This lid closes the electronics housing inside an artificial shin against rain and sweat. Measure x from the housing's cable end and heights from its rim.

- The rim is 165.4 mm long. It is 31.4 mm wide at the cable end, 37.2 mm from x = 110 on.
- A circuit board lies 5.8 mm below the rim, with screw points on the centreline at x = 47 and 92.5 that should also hold the lid.
- Six plugs stand on the board between x = 13 and 31. Their leads turn over inside and leave at the cable end, through a rubber seal 25.6 mm wide at the rim, 24.8 at its top and 7.4 high.
- A beeper at x = 73, 8 mm off centre, must be heard; a 7 mm vent film goes over it.
- A lithium cell lies under the lid from x = 113.5 to 163.5, its top 0.7 mm below the rim. A 1 mm foam pad, sticky on both faces, is squeezed between cell and lid.
- A moving cylinder limits the height to 10 mm up to x = 32, sloping to 2 mm at x = 41 and beyond.
- The lid must come off for repair. 1,500 a year.

Only the plugs need height, so the lid is a flat plate 1.2 mm thick with a hood at the cable end. The plate overhangs the rim by 0.3 mm all round. The hood rises 9.8 mm and slopes off between x = 32 and 42, inside the cylinder's limit. Its 1.2 mm walls leave 8.6 mm above the rim for the leads to turn over. Only the sloping wall is uneven: it thickens from 1.1 mm at the plate to 1.9 mm under the roof, where a slight sink mark may show but does no harm inside the shin. The seal's opening is cut through its end wall.

At x = 47 and 92.5, cups reach 5.8 mm down to the board. A screw in each clamps lid and board together, with its head sunk in the cup. Both holes go right through the lid, and water in a cup would seep past a bare head onto the board, so each screw goes in with a ring of silicone under its head. The screws still undo for repair, and get fresh silicone when they go back. The flat rim face takes a bead of silicone, which seals and can be peeled open. The foam pad holds the lid too, and is eased off by hand: a blade pushed in there could pierce the cell.

PC-ABS V0 is tough and slow to burn, which suits a lid over a lithium cell. Injection moulding asks for even walls and draft, so the cups and hood taper. The hood's top edges are rounded to 1.8 mm outside and 0.6 inside. A 3 mm hole lets the beeper's sound out.

The model, in build123d:

```python
"""Electronics lid. Shuts the whole housing, on a bead of silicone. Two cups reach down to the board, so that the same screws hold both."""

import math
from collections import namedtuple
from build123d import *

Turned = namedtuple("Turned", "outside bore grooves recesses", defaults=((), (), ()))
HOUSING = [(0, -16, 3), (110, -18.9, 40), (166, -18.9, 3), (166, 18.9, 3), (110, 18.9, 40), (0, 16, 3)]
HOUSING_H = 10.4
HOUSING_WALL = 1.2
INSIDE_R = 0.6
HOUSING_R = INSIDE_R + HOUSING_WALL
BOARD_Z = 3.6
BOARD_T = 1
BOARD_SCREW_X = (7, 47, 92.5)
BOARD_HOLE_D = 2.4  # silicone under the screw's head seals it
LID_CUP_D = 7.2
HOOD = ((0, 0.3, 42, 15.7), (9.8, 0.5, 31.8, 15.4))  # over the plugs: z on the lid, from x, to x, half width
SEAL_MOUTH = [(-12.8, 0), (12.8, 0), (12.4, 7.4, 1), (-12.4, 7.4, 1)]
SEAL_X = (-1, 1.9, 3)
BEEPER_AT = (73, -8)
SOUND_HOLE_D = 3


def outline(corners):
    """A face through corners (x, y) or (x, y, radius)."""
    with BuildSketch(mode=Mode.PRIVATE) as sketch:
        Polygon(*[corner[:2] for corner in corners], align=None)
        for x, y, radius in (corner for corner in corners if len(corner) == 3):
            fillet(sketch.vertices().sort_by_distance((x, y, 0))[0], radius)
    return sketch.sketch


def half_section(points):
    """The face between the axis and a turned contour."""
    spots = [(0, points[0][1]), *[(p[0] / 2, *p[1:]) for p in points], (0, points[-1][1]), (0, points[0][1])]
    with BuildSketch(mode=Mode.PRIVATE) as sketch:
        with BuildLine():
            for a, b in zip(spots, spots[1:]):
                if len(b) == 3:
                    RadiusArc(a[:2], b[:2], -b[2])
                else:
                    Line(a[:2], b)
        make_face()
    return sketch.sketch


def turned(form):
    with BuildPart(mode=Mode.PRIVATE) as piece:
        with BuildSketch(Plane.XZ):
            add(half_section(form.outside))
            if form.bore:
                add(half_section(form.bore), mode=Mode.SUBTRACT)
            for root, start, end in form.grooves:
                with Locations((root / 2, start)):
                    Rectangle(10, end - start, align=Align.MIN, mode=Mode.SUBTRACT)
            for root, start, end in form.recesses:
                with Locations((0, start)):
                    Rectangle(root / 2, end - start, align=Align.MIN, mode=Mode.SUBTRACT)
        revolve(axis=Axis.Z)
    return piece.part


def tapered(faces):
    """A drafted solid through (z, face)."""
    return Solid.make_loft([Pos(0, 0, z) * face.face().outer_wire() for z, face in faces], ruled=True)


def rounded(length, width, radius, x=0, y=0):
    return outline([(x + i * length / 2, y + j * width / 2, radius) for i, j in ((-1, -1), (1, -1), (1, 1), (-1, 1))])


def housing_plan(inset):
    ends = {0: inset, HOUSING[2][0]: HOUSING[2][0] - inset}
    return outline([(ends.get(x, x), math.copysign(abs(y) - inset, y), r - inset) for x, y, r in HOUSING])


def hood(inset=0):
    with BuildPart(mode=Mode.PRIVATE) as body:
        add(tapered([(max(z - inset, 0), rounded(end - start - 2.3 * inset, 2 * (half - inset), 2.7 - inset, (start + end - 0.3 * inset) / 2)) for z, start, end, half in HOOD]))
        fillet(body.edges().group_by(Axis.Z)[-1], HOUSING_R - inset)
    return body.part


def seal_mouth():
    return Solid.extrude(Plane.YZ.offset(SEAL_X[0]) * outline(SEAL_MOUTH).face(), (SEAL_X[1] - SEAL_X[0], 0, 0))


depth = HOUSING_H - BOARD_Z - BOARD_T
with BuildPart() as lid:
    with BuildSketch():
        add(housing_plan(0))
    extrude(amount=HOUSING_WALL)
    add(hood())
    add([hood(HOUSING_WALL), seal_mouth()], mode=Mode.SUBTRACT)
    with Locations(*[(x, 0) for x in BOARD_SCREW_X[1:]]):
        add(turned(Turned([(LID_CUP_D - 0.4, -depth), (LID_CUP_D, 0)])))
        add(turned(Turned([(BOARD_HOLE_D, -depth), (BOARD_HOLE_D, HOUSING_WALL - depth), (4.6, HOUSING_WALL - depth), (5, HOUSING_WALL)])), mode=Mode.SUBTRACT)
    with Locations(BEEPER_AT):
        Hole(SOUND_HOLE_D / 2)

result = lid.part
```
